Door motors and locks hang under the cabinet of a hospital robot, and the front half of that underside needs a cover which a technician can take off forward without lifting the cabinet. From the cabinet's centre, front being -y, the wall above is 420 mm wide, bows out to y = -235 at a radius of 1200 mm, has sides of 2000 mm radius and 85 mm corners, and ends 311 mm above the floor; a rear cover meets this one at y = -25. Threaded M4 posts end 269.5 mm above the floor at (±112, -208) and (±135, -70). The cabinet stands on 22 mm columns at (±167, -120), which stay in place, and a camera looks forward and down through the lower front edge, needing a view 85 mm wide round x = 0; its lowest edge is 265 mm above the floor at y = -213. Under the cover, round (0, -145), stands a laser scanner whose top is 260 mm above the floor. At (±205, -83) a tongue on the wall, 30 mm wide, reaches down inside the cover's rim to 302 mm above the floor, and the rim keeps it from moving outward. The cover is wiped daily and, but for those tongues, carries only itself; 300 a year.

At 300 a year a large shallow dish is work for thermoforming: 3 mm ABS over a raised tool, then routed. It is 42.5 mm deep, its rim 2 mm below the cabinet's wall and its floor against the threaded posts. The sides draw in by 3 degrees to release from the tool, and a 14 mm round softens the lower edge.

The columns decide how it comes off. Round holes would trap it, so each column gets a 24 mm slot that runs out through the rear edge. With its four screws out, the pan drops about 5 mm, clear of the camera and still 1.5 mm above the scanner, and slides forward. The tongues don't catch, as the pan widens toward its rear edge. The rear edge stops 1 mm short of the dividing line.

For the camera I cut a window 92 mm wide through the floor and the lowest 7.5 mm of the front, so it sees both ahead and down.

CAD program (FreeCAD, mm):

```python
"""Front pan, built upside down, as it is formed: z = 0 is its rim, 309 mm above the floor, and z grows downward. x and y run from the cabinet's centre."""

import math
import FreeCAD as App
import Part
from FreeCAD import Vector


def pair(x, y):
    return [(x, y), (-x, y)]


def four(x, y):
    return pair(x, -y) + pair(x, y)


HALF_W = 210
HALF_D = 235
FRONT_R, CORNER_R = 1200, 85
SIDE_R = 2000
SKIN, SEAM = 3, 2
PAN_R, PAN_DRAFT = 14, 3
MID_Z, TIER = 610, 300
POSTS, POST_D = four(167, 120), 22
PLATE = 5
CLEAR = 288
BOTTOM_Z = MID_Z - PLATE / 2 - (CLEAR + PLATE)
PAN_POST, PAN_SPLIT = 45, -25
PAN_Z = BOTTOM_Z - PAN_POST - SKIN
PAN_SCREWS = pair(112, -208) + pair(135, -70) + pair(165, 0) + pair(110, 185)
PAN_H = MID_Z - TIER - SEAM / 2 - PAN_Z
PORTHOLE, PORTHOLE_Y, PORTHOLE_H = (92, 48, 8), -222, 7.5  # in the front pan's underside


def corner_centre():
    """The centre of the corner that is tangent to the front bow and the side bow."""
    x, y = HALF_W - CORNER_R, HALF_D - CORNER_R
    for _ in range(20):
        x = HALF_W - SIDE_R + math.sqrt((SIDE_R - CORNER_R) ** 2 - y * y)
        y = HALF_D - FRONT_R + math.sqrt((FRONT_R - CORNER_R) ** 2 - x * x)
    return Vector(x, y, 0)


def outline(out=0, z=0):
    """The plan, so far outside the cabinet's skin."""
    c = corner_centre()
    ways = (c - Vector(HALF_W - SIDE_R, 0, 0), Vector(1, 1, 0), c - Vector(0, HALF_D - FRONT_R, 0))
    s, m, f = (c + way.normalize() * (CORNER_R + out) for way in ways)
    half = [(s.x, -s.y), (HALF_W + out, 0), (s.x, s.y), (m.x, m.y), (f.x, f.y), (0, HALF_D + out), (-f.x, f.y), (-m.x, m.y)]
    points = [Vector(x, y, z) for x, y in half + [(-x, -y) for x, y in half] + half[:1]]
    return Part.Wire([Part.Arc(*points[k:k + 3]).toShape() for k in range(0, 16, 2)])


def dish(height, radius, draft, inset):
    """A drafted body on the plan, standing on z = 0, with a rounded top edge."""
    top = height - inset
    lean = top * math.tan(math.radians(draft))
    body = Part.makeLoft([outline(-inset), outline(-inset - lean, top)], True, True)
    rim = [e for e in body.Edges if e.CenterOfMass.z > top - 0.01]
    return body.makeFillet(radius - inset, rim)


def post_slot(x, y, width):
    """A slot from a post to the split, with a round end at the post."""
    r = width / 2
    a, b = Vector(x - r, PAN_SPLIT, 0), Vector(x - r, y, 0)
    c, d = Vector(x + r, y, 0), Vector(x + r, PAN_SPLIT, 0)
    wire = Part.Wire([
        Part.LineSegment(a, b).toShape(),
        Part.Arc(b, Vector(x, y - r, 0), c).toShape(),
        Part.LineSegment(c, d).toShape(),
        Part.LineSegment(d, a).toShape(),
    ])
    return Part.Face(wire).extrude(Vector(0, 0, PAN_H))


pan = dish(PAN_H, PAN_R, PAN_DRAFT, 0).cut(dish(PAN_H, PAN_R, PAN_DRAFT, SKIN))
front_half = Part.makeBox(2 * HALF_W + 2, HALF_D, PAN_H + 2,
                          Vector(-HALF_W - 1, PAN_SPLIT - SEAM / 2 - HALF_D, -1))
pan = pan.common(front_half)

# The front half has slots for the cabinet's columns (POSTS), so that it draws out forward and bares the lower door drives.
for x, y in POSTS[:2]:
    pan = pan.cut(post_slot(x, y, POST_D + 2))
for x, y in PAN_SCREWS:
    if y < PAN_SPLIT:
        pan = pan.cut(Part.makeCylinder(5 / 2, PAN_H, Vector(x, y, 0)))

width, depth, corner = PORTHOLE
porthole = Part.makeBox(width, depth, PORTHOLE_H,
                        Vector(-width / 2, PORTHOLE_Y - depth / 2, PAN_H - PORTHOLE_H))
porthole = porthole.makeFillet(corner, [e for e in porthole.Edges if abs(e.Length - PORTHOLE_H) < 1e-6])
pan = pan.cut(porthole)

result = pan
Part.show(result)
```
